When a child pushes a standing toy robot down by hand, its lift rod has to give way. Your shoe is what gives.

It rides on a 5 mm crank pin and fills the near end of a slot in the rod. The rod is acetal, 3 mm thick. Measured from the pin's axis along the rod, two ridges narrow the slot to 5.2 mm between 8.6 and 8.9 mm. Beyond them it is 6.4 mm wide, as far as 32 mm, and then narrows to 5.2 mm at its end, 33.2 mm. The near end will be cut 0.1 mm clear of your outline. Outside the rod there is 1.5 mm up to the screw head on the pin. When the robot is folded, the cabin's lug for the rod's far pin stands there too, 0.5 mm off the rod, from 33.6 mm on.

The lift pushes on you with up to 14 N, and you must stay put. At about 42 N you should snap past the ridges and run 24 mm up the slot. The motor's next stroke pulls you back, and that should take far less. We need 200,000 a year, greased.

The shoe is a barb, 6.2 mm across at its crest and 5 mm at its neck. To pass the 5.2 mm gap it springs the rod's two rails apart by 0.5 mm each.

The two directions need different forces, so the flanks differ. The nose rises at 30° and sets the release. The ramp behind the crest rises at only 8°, for the way back. With grease friction of 0.15 the ratio is tan 38.5° / tan 16.5° = 2.7, so a release at 42 N comes home with about 16 N. Both forces depend on the rails' stiffness and have to be tested.

PA6 is tough enough for repeated snapping and slides well on acetal. The piece is injection moulded.

A 1.2 mm flange lies outside the rod and keeps the shoe from falling through the slot. Its tip is trimmed flat at 9 mm from the pin's axis. Left round, it would reach 9.6 mm. After the run of 24.27 mm it would then stand at 33.87 mm, 0.2 mm inside the cabin's lug, which begins at 33.64 mm, and the robot would not fold fully. The flat stops at 33.27 mm, which leaves a gap of 0.4 mm. The bore is 5.12 mm, a running fit on the pin. An oblong hole behind it keeps the section from being too thick to mould cleanly.

The part in CadQuery (millimetres):

```python
"""Rod shoe. Lies in the rod's slot before the crank's pin, and hangs on the pin by its flange.

The pin's axis is the x axis, and the rod runs along y. x counts from the toy's middle, so the rod lies between 15.6 and 18.6.
"""

from math import radians, sqrt, tan
import cadquery as cq

TAPER = 0.6  # the draft of the oblong hole, in degrees
CRANK_PIN_D = 5
CRANK_FIT = 0.12
ROD_X = (15.6, 18.6)
SHOE_NECK, SHOE_BARB, SHOE_L, SHOE_FLANGE = 3.2, 0.6, 8.6, (9, 1.2)
FLANGE_TIP = 9  # the flange is cut flat here, and so clears the cabin's lug when the robot is folded by hand
SHOE_RELEASE, SHOE_RETURN = 30, 8  # the barb's flanks: it lets go at about 42 N in the rod and comes back with about 16 N; its nose is long enough to latch in spite of the pins' play


(d, thick), face = SHOE_FLANGE, ROD_X[1] + 0.1

# One side of the shoe, from the crank's pin along the rod: neck, long ramp, barb and steep nose.
neck, barb = CRANK_PIN_D / 2, CRANK_PIN_D / 2 + SHOE_BARB
crest = SHOE_NECK + SHOE_BARB / tan(radians(SHOE_RETURN))
flank = [
    (1.6, neck),
    (SHOE_NECK, neck),
    (crest, barb),
    (SHOE_L, barb - (SHOE_L - crest) * tan(radians(SHOE_RELEASE))),
]
body = (
    cq.Workplane("YZ", origin=(ROD_X[0] + 0.1, 0, 0))
    .polyline(flank + [(a, -b) for a, b in flank[::-1]])
    .close()
    .extrude(face - ROD_X[0] - 0.1)
)

# The flange runs round two circles, joined by their tangents
r, tip_r, tip_y = d / 2, 4, SHOE_L - 3
c = (r - tip_r) / tip_y
s = sqrt(1 - c**2)
flange = (
    cq.Workplane("YZ", origin=(face, 0, 0))
    .moveTo(r * c, r * s)
    .threePointArc((-r, 0), (r * c, -r * s))
    .lineTo(tip_y + tip_r * c, -tip_r * s)
    .threePointArc((tip_y + tip_r, 0), (tip_y + tip_r * c, tip_r * s))
    .close()
    .extrude(thick)
)
tip = cq.Workplane("YZ", origin=(face, FLANGE_TIP + 1, 0)).rect(2, 10).extrude(thick)

length = face + thick - ROD_X[0]
pin_hole = cq.Workplane("YZ", origin=(ROD_X[0], 0, 0)).circle((CRANK_PIN_D + CRANK_FIT) / 2).extrude(length)
oblong_hole = (
    cq.Workplane("YZ", origin=(face + thick, 5.4, 0))
    .slot2D(3.6, 2)
    .extrude(-length, taper=TAPER)
)

result = body.union(flange.cut(tip)).cut(pin_hole).cut(oblong_hole)
```
